The dry box of an underwater gripper's servo is open at the top, and needs a lid that seals at 50 m in fresh or salt water and comes off for service; ten a year. Down from the rim, the opening is 23 x 44 mm for 5.2 mm, narrows by a 30° ramp to a bore of 22 x 43 mm with corners of 4.5, and ends on a narrow ledge at 11 mm. Eight M2 x 5 countersunk screws come in through the 2 mm walls, 3 mm below the rim: four through the long walls at ±13.5 mm from the middle, four through the short ones at ±5.5. One long wall has a notch at its middle, 5 wide and 4.5 deep. A tube slides past 2 mm above the rim, and a foam pad on the servo presses from below.

Nothing may stand above the rim, so the lid is a plug that lies flush and is held from the sides. It is milled from 6061 and anodised.

Its head, 22.9 x 43.9 x 5 mm, fills the wide mouth and has the eight M2 threads. Below it a plug of 21.9 x 42.9 goes down to 11 mm and lands on the ledge. At 50 m the water presses with 0.5 x 22 x 43 = 473 N, and the ledge takes that, not the small screws.

The O-ring groove lies 7 to 9 mm down, in the bore and below the screw holes. On its way in, the ring passes those holes in the wide mouth with 0.2 mm to spare, so their edges don't cut it. A 1.5 mm cord in 1.2 mm of room is squeezed by 20%.

Suction and the seal hold such a lid fast. A 3 mm hole in its side, bared by the wall's notch, takes a pin to lever it out. The underside is flat for the pad.

The model, in CadQuery:

```python
"""Upper cover."""

import cadquery as cq

SIDES = (-1, 1)
CORNERS = [(sx, sy) for sx in SIDES for sy in SIDES]
COARSE = {2: 0.4, 3: 0.5, 4: 0.7, 5: 0.8, 6: 1, 10: 1.5}  # pitches of metric threads
BOX_SIZE = (27, 48)
BOX_SCREW_Z, BOX_SCREW_WIDE, BOX_SCREW_NARROW = 3, 13.5, 5.5
BOX_SEAL = (22, 43)
BOX_SEAL_R = 4.5
MOUTH_RELIEF = 0.5
COVER_HEAD = 5
COVER_PLAY = 0.1
MOUTH_WALL = (BOX_SIZE[0] - BOX_SEAL[0]) / 2 - MOUTH_RELIEF
PRY_HOLE = (3, 4, 2.7)
UPPER_COVER = 11
COVER_GROOVE_Z = 8
COVER_GROOVE_W = 2
COVER_GROOVE = 1.2


def bore(at, along, d, depth, point=True):
    """The room that a drill leaves."""
    tip = depth + 0.3 * d * point
    profile = [(0, 0), (0, d / 2), (depth, d / 2), (tip, 0)]
    plane = cq.Plane(origin=at, xDir=along, normal=(0, 0, 1))
    return cq.Workplane(plane).polyline(profile).close().revolve(360, (0, 0), (1, 0))


def box_screws(z):
    """Where the screws of one cover enter the servo box: (point, way in)."""
    wide = [((sx * BOX_SIZE[0] / 2, sy * BOX_SCREW_WIDE, z), (-sx, 0, 0)) for sx, sy in CORNERS]
    return wide + [((sx * BOX_SCREW_NARROW, sy * BOX_SIZE[1] / 2, z), (0, -sy, 0)) for sx, sy in CORNERS]


COVER_HOLES = [
    ((cq.Vector(at) + cq.Vector(way) * (MOUTH_WALL + COVER_PLAY / 2)).toTuple(), way)
    for at, way in box_screws(BOX_SCREW_Z)
]
COVER_THREAD, COVER_DRILL = 3.6, 4.2


def seal_block(grown, height):
    """The bore that a cover seals in, grown by so much a side, as a block from z = 0."""
    x, y = (side + 2 * grown for side in BOX_SEAL)
    return cq.Workplane("XY").rect(x, y).extrude(height).edges("|Z").fillet(BOX_SEAL_R + grown)


def cover_plug(height):
    """The lid without its pry hole: a head with eight M2 holes, and a plug with an O-ring groove. z = 0 is its outer face, and z runs down into the box."""
    plug = seal_block(-COVER_PLAY / 2, height).faces(">Z").edges().chamfer(0.3)
    part = seal_block(MOUTH_RELIEF - COVER_PLAY / 2, COVER_HEAD).union(plug)
    groove = (
        cq.Workplane("XY")
        .rect(*BOX_SIZE)
        .extrude(COVER_GROOVE_W)
        .cut(seal_block(-COVER_GROOVE, COVER_GROOVE_W))
        .translate((0, 0, COVER_GROOVE_Z - COVER_GROOVE_W / 2))
    )
    part = part.cut(groove)
    for at, way in COVER_HOLES:
        part = part.cut(bore(at, way, 2, COVER_THREAD, False))
        part = part.cut(bore(at, way, 2 - COARSE[2], COVER_DRILL))
    return part


PRY_AT = (BOX_SIZE[0] / 2 - MOUTH_WALL - COVER_PLAY / 2, 0, PRY_HOLE[2])

result = cover_plug(UPPER_COVER).cut(bore(PRY_AT, (-1, 0, 0), *PRY_HOLE[:2]))
```
